A telescope tilts with a slotted arc plate, and a thumb nut locks the plate to the stand. This piece stands between stand and plate. Its datum is the face it stands on, a thin pointer strip with a 7 mm eye.

- An M3 screw, with its head behind the stand, comes up through the eye, through this piece and on to the thumb nut.
- The plate's back runs 5.5 mm above the datum. The plate is 3 mm thick.
- Its slot is 6 mm wide, and its end radii are centred 20 degrees either side of the middle, at 43 mm radius. The piece must stop the swing just past 20 degrees, against 7 N.
- The nut clamps with about 250 N, and must grip the plate itself.
- With the nut slack, the pointer must keep its setting.

Quantity: 1,000 a year, visible, indoors.

The pointer has to stay put when the nut is slack, so the spacer is itself a nut. It is tapped M3 right through and tightens down on the pointer's eye. It is turned from brass C360 bar, which cuts cleanly.

The body is 9 mm across and 5.5 mm long. Its end forms a step that bears on the plate, 1.5 mm wide on each side of the slot.

From the step a 5.2 mm nose enters the slot. It has 0.4 mm of room each way, so the slot's end meets it half a degree past 20. The nose is 2.6 mm long, 0.4 mm less than the plate's thickness, so the thumb nut pinches the plate and never lands on the nose. Around the thread the nose keeps a wall of 1.1 mm, plenty for 7 N.

The model, in CadQuery:

```python
"""Clamp spacer. The thumb nut pinches the arc against its step; its nose stops the slot's ends."""

import cadquery as cq

EDGE = 0.3  # broken edges
PIVOT_WASHER = (12, 6.4, 1)
SEAT_T = 6.5
CLAMP_M = 3
SPACER_D, NOSE_D, NOSE_L = 9, 5.2, 2.6
POINTER_T = 1.5
LUG_T = 6
LUG_BACK = -SEAT_T / 2 - PIVOT_WASHER[2]
LUG_FRONT = LUG_BACK - LUG_T
SPACER_L = -LUG_FRONT - SEAT_T / 2 - POINTER_T


result = (
    cq.Workplane("XY")
    .circle(SPACER_D / 2)
    .extrude(SPACER_L)
    .faces(">Z")
    .workplane()
    .circle(NOSE_D / 2)
    .extrude(NOSE_L)
    .faces("<Z or >Z")
    .edges()
    .chamfer(EDGE)
    .faces(">Z")
    .workplane()
    .hole(CLAMP_M)
)
```
